In a prosthetic hand a motor lies above the gearhead that it drives, and three spur gears link their ends. This case holds motor, gearhead and gears. Datum: gearhead axis, on the face where both units seat; y points to the motor.

- Motor and gearhead: each 10 mm across, with an M5 x 0.5 nose 1.7 mm long; motor axis at y = 11.25.
- Gears, 1.8 mm wide: 9.2 mm across on the gearhead, 6.4 at y = 7.2 on a fixed 2 mm pin, 2.8 on the motor. They start 2 mm from the seating face; the motor's is 1.9 mm wide and starts at 1.9 mm.
- Lid: 1 mm sheet, over the gears, held by screws.
- Base plate: a slot 11.7 mm wide takes the lower half; its top is level with y = 0. An M2 thread in it lies 8.7 mm to the side, 2 mm from the seating face.
- Torque: 134 mNm from the gearhead at a stall.
- Greased, indoors and out. 300 a year.

Gears of module 0.3 forgive little error in their centres. Milled from 7075-T6, both threads, the pin's hole and the pockets are cut in one clamping, so the 7.2 and 11.25 mm distances hold.

The case is 11.6 mm wide, a free fit in the slot, and 4 mm thick. Its 1.8 mm floor takes the full 1.7 mm noses, a little over three turns of thread. The pockets are 2.2 mm deep, which leaves 0.2 mm on each side of the gears; the motor's starts 0.1 mm lower, but turns over the end of the 1.7 mm nose and clears that by 0.2 mm too. They are 10, 7.2 and 5.4 mm across and run into each other. Beside the largest gear the wall is down to 0.8 mm. It keeps grease in; the ear grows from it too, but the floor can carry the ear alone.

An ear lies on the base plate beside the slot. If it took the whole stall torque alone, it would pry about its inner edge, 1.2 mm from the screw, which would see 134 / 1.2 = 112 N. An M2 screw bears several times that. Over the relief the ear is 2.15 mm high, and in the floor's 1.8 mm alone the stress there would be 134 / (1.8 x 2.15² / 6) = 97 N/mm², about a fifth of the metal's yield strength. The slot's walls help. Two M1.6 threads for the lid sit above the motor's pocket, where the metal is widest.

The model, in build123d:

```python
"""Transfer case."""

from build123d import *

CUT = Mode.SUBTRACT
SPUR_MODULE = 0.3
PINION, IDLER, GEAR = (7, 0.4), (20, -0.4), (28, 0.4)  # teeth and shift: 4 to 1
IDLER_RISE = SPUR_MODULE * (GEAR[0] + IDLER[0]) / 2
MOTOR_RISE = IDLER_RISE + SPUR_MODULE * (IDLER[0] + PINION[0]) / 2
CASE_W = 11.6
CASE_T = 4
CASE_WALL = 1.8
NOSE_D = 5
IDLER_PIN_D = 2
LID_SCREWS, EAR_SCREW, EAR_T = ((-3.7, 14.8), (3.7, 14.8)), (8.7, 2), 2.8


def both(width, middle=0):
    return middle - width / 2, middle + width / 2


def figure(corners):
    """A sketch through corners (u, v) or (u, v, radius)."""
    turn = sum(a[0] * b[1] - a[1] * b[0] for a, b in zip(corners, [*corners[1:], corners[0]]))
    with BuildSketch() as sketch:
        Polygon(*[tuple(c[:2]) for c in corners][:: 1 if turn > 0 else -1], align=None)
        for corner in corners:
            if len(corner) > 2:
                fillet(sketch.vertices().sort_by_distance((*corner[:2], 0))[0], corner[2])
    return sketch.sketch


def oblong(us, vs, radius=0):
    return figure([(u, v, radius)[: 3 if radius else 2] for u, v in ((us[0], vs[0]), (us[1], vs[0]), (us[1], vs[1]), (us[0], vs[1]))])


def disc(d, *centres):
    with BuildSketch() as sketch:
        with Locations(*(centres or [(0, 0)])):
            Circle(d / 2)
    return sketch.sketch


def along(axis, span, sketch, mode=Mode.ADD, frame=Location()):
    """Extrudes a sketch over a span of an axis. The sketch lies in (y, z) for x, (x, z) for y and (x, y) for z."""
    low, high = sorted(span)
    plane = {"x": Plane.YZ.offset(low), "y": Plane.XZ.offset(-high), "z": Plane.XY.offset(low)}[axis]
    place = frame * plane.location
    return extrude(sketch.moved(place), high - low, dir=Plane(place).z_dir, mode=mode)


def case_outline():
    return oblong(both(CASE_W), (-CASE_W / 2, MOTOR_RISE + CASE_W / 2), 1)


with BuildPart() as case:
    along("z", (0, CASE_T), case_outline())
    along("z", (0, CASE_T), oblong((0, EAR_SCREW[0] + 2), (0, EAR_T)))
    along("z", (0, CASE_T), disc(1.7, (CASE_W / 2 + 0.86, -0.2)), CUT)  # relief under the ear
    for d, rise in ((10, 0), (7.2, IDLER_RISE), (5.4, MOTOR_RISE)):
        along("z", (CASE_WALL, CASE_T), disc(d, (0, rise)), CUT)
    along("z", (0, CASE_T), disc(NOSE_D, (0, 0), (0, MOTOR_RISE)), CUT)  # M5 x 0.5
    along("z", (0, CASE_T), disc(IDLER_PIN_D, (0, IDLER_RISE)), CUT)
    along("z", (0, CASE_T), disc(1.6, *LID_SCREWS), CUT)  # M1.6
    along("y", (0, EAR_T), disc(2.2, EAR_SCREW), CUT)

result = case.part
```
